Job: soften the upper end of a robot's lift stroke, where a steel collar on the moving shaft comes up against the end face of a ball spline nut.

- Shaft: Ø25, ground. The piece travels with it, must stay on the collar by itself, and is slid on from the shaft's lower end.
- Collar below it: Ø40. Nut face above it: Ø42.
- At the top of the controlled travel, collar and nut are 6 mm apart. At least 2 mm of that must stay free, so that normal moves never touch.
- Load: 2,340 N from the drive, less only the 18 N that the shaft weighs with no payload on it, so about 2,320 N. The controller has braked the shaft before that.
- Grease from the nut gets on it.
- 600 needed each year.

Grease rules out natural rubber, so this is a ring of NBR, laser cut from sheet.

Of the 6 mm between collar and nut I take 3 mm for rubber. The other 3 mm stay free as overrun, more than the 2 mm asked for.

The bore is Ø24.3 on a Ø25 shaft. The ring is stretched by 0.7 mm and grips, so it needs neither glue nor groove, and a worn one is changed by taking off the collar.

Outside it is Ø34, which leaves 3 mm of the collar's face all round for the rubber to spread over when squeezed. On the shaft it covers about 417 mm², and 2,320 N press it with 5.6 MPa.

The part in build123d (millimetres):

```python
"""Bumper."""

import math
from build123d import *

LEAD_IN = 0.5
BUMPER_D = 34
BUMPER_BORE = 24.3
BUMPER_T = 3


def section(points, breaks=(), size=LEAD_IN):
    """A closed outline in the XZ plane, with the corners numbered in breaks chamfered."""
    with BuildSketch(Plane.XZ) as outline:
        with BuildLine():
            Polyline(*broken(points, breaks, size), close=True)
        make_face()
    return outline.sketch


def broken(points, breaks, size=LEAD_IN):
    out = []
    for k, p in enumerate(points):
        beside = (points[k - 1], points[(k + 1) % len(points)])
        out += [tuple(a + (b - a) * size / math.dist(p, q) for a, b in zip(p, q)) for q in beside] if k in breaks else [p]
    return out


def ring(bore, d, low, high):
    return [(bore / 2, low), (d / 2, low), (d / 2, high), (bore / 2, high)]


with BuildPart() as bumper:
    revolve(section(ring(BUMPER_BORE, BUMPER_D, 0, BUMPER_T)), Axis.Z)

result = bumper.part
```
